In a toy gearmotor this gear turns the drive through a right angle and slows it 2.4 times, then drives the next wheel. Along its axis, with z = 0 at the motor shaft's centreline, a 10-tooth pinion (module 0.5, shift +0.3) lies square to it at radii of 4 to 7 mm, on a 2 mm shaft that ends at radius 2.5, and a 28-tooth wheel (module 0.5, shift −0.3), to be slowed 2.8 times, sits on a parallel axis 9.5 mm away at z 11.9 to 13.9. It runs on a fixed 2 mm pin between a rib at z 0.05 and another gear's face at z 14.8, at up to 5,000 rpm with 0.003 N m from the stalled motor, greased, and 40,000 are needed a year.

Acetal slides well on a steel pin, and moulding makes the crown and the second pinion in one piece, so no joint carries torque.

The crown needs 24 teeth. The motor pinion's pitch is π × 0.5 = 1.57 mm, which 24 teeth match at a radius of 6 mm. Further out the gaps grow too wide, so the teeth run only from 5.9 to 6.9 mm. They have straight flanks, 1.1 mm high and 1.1 mm wide at the root. A stalled motor pushes with 3 / 2.5 = 1.2 N, which bends a tooth with 6.5 MPa.

Below the crown, a 4 mm stub reaches toward the rib and passes the motor shaft's end with 0.5 mm to spare. Above it, a 6.5 mm hub leads to a 10-tooth pinion, 3.4 mm long, which covers the 2 mm wheel with room for end play. The bore is 2.15 mm. The mould parts at the roots of the crown, and pins from both halves meet in the bore.

The model, in CadQuery:

```python
"""Crown gear. z = 0 is the plane of the crown's tooth roots; its pinion lies toward +z."""

import math
import cadquery as cq

PLAY = 0.1  # end play of what turns
MODULE = 0.5
PINION = 10
CROWN = 24
SHIFT = 0.3
PIN_BORE = 2.15
COMPOUND_L = 5.2
CASE_WALL = 1.4
CASE_FACE_WALL = 2
CASE_W = 33.6
CAN_D = 20.1
CAN_X = -CASE_W + CASE_WALL + (CAN_D + PLAY) / 2
THIRD_X = -CASE_FACE_WALL - PLAY - COMPOUND_L
CROWN_TOOTH_H, CROWN_ROOT, CROWN_TIP, CROWN_R0, CROWN_R1, CROWN_DISC = 1.1, 1.1, 0.24, 5.9, 6.9, 1.4
CROWN_X = CAN_X + MODULE * (PINION / 2 + SHIFT + 1.2)  # the plane of the tooth roots
CROWN_HUB_D = 6.5
CROWN_STUB_D = 4
CROWN_STUB_L = 3
CROWN_PINION_FACE = 3.4


def teeth(module, count, shift, phase=0):
    """Involute gear outline, 20 degrees; a tooth lies on +x, or a gap if phase is 0.5."""
    pitch_r, pressure = module * count / 2, math.radians(20)
    base, tip, root = pitch_r * math.cos(pressure), pitch_r + module * (1 + shift), pitch_r - module * (1.25 - shift)
    thickness = module * (math.pi / 2 + 2 * shift * math.tan(pressure) - 0.08)
    involute = lambda a: math.tan(a) - a
    flank = lambda r: thickness / (2 * pitch_r) + involute(pressure) - involute(math.acos(min(base / r, 1)))
    start = max(base, root)
    middle_r = (2 * start + tip) / 3
    step = 2 * math.pi / count
    at = lambda r, a: (r * math.cos(a), r * math.sin(a))

    outline = cq.Workplane("XY").moveTo(*at(root, phase * step - flank(start)))
    for k in range(count):
        middle = (k + phase) * step
        if root < base:
            outline = outline.lineTo(*at(base, middle - flank(base)))
        outline = (
            outline.threePointArc(at(middle_r, middle - flank(middle_r)), at(tip, middle - flank(tip)))
            .threePointArc(at(tip, middle), at(tip, middle + flank(tip)))
            .threePointArc(at(middle_r, middle + flank(middle_r)), at(start, middle + flank(start)))
        )
        if root < base:
            outline = outline.lineTo(*at(root, middle + flank(base)))
        outline = outline.threePointArc(at(root, middle + step / 2), at(root, middle + step - flank(start)))
    return outline.close()


top = THIRD_X - PLAY / 2 - CROWN_X

disc = cq.Workplane("XY").circle(CROWN_R1 + PLAY).extrude(CROWN_DISC)
stub = cq.Workplane("XY").circle(CROWN_STUB_D / 2).extrude(-CROWN_STUB_L)
hub = cq.Workplane(obj=cq.Solid.makeCone(CROWN_HUB_D / 2 + PLAY, CROWN_HUB_D / 2, top - CROWN_PINION_FACE))
pinion = teeth(MODULE, PINION, SHIFT).extrude(CROWN_PINION_FACE).translate((0, 0, top - CROWN_PINION_FACE))

tooth = (
    cq.Workplane("YZ", origin=(CROWN_R0, 0, 0))
    .polyline([
        (-CROWN_ROOT / 2, 0),
        (-CROWN_TIP / 2, -CROWN_TOOTH_H),
        (CROWN_TIP / 2, -CROWN_TOOTH_H),
        (CROWN_ROOT / 2, 0),
    ])
    .close()
    .extrude(CROWN_R1 - CROWN_R0)
)

part = disc.union(stub).union(hub).union(pinion)
for k in range(CROWN):
    part = part.union(tooth.rotate((0, 0, 0), (0, 0, 1), (k + 0.5) * 360 / CROWN))

bore = (
    cq.Workplane("XY", origin=(0, 0, -CROWN_STUB_L - 1))
    .circle(PIN_BORE / 2)
    .extrude(CROWN_STUB_L + top + 2)
)

result = part.cut(bore)
```
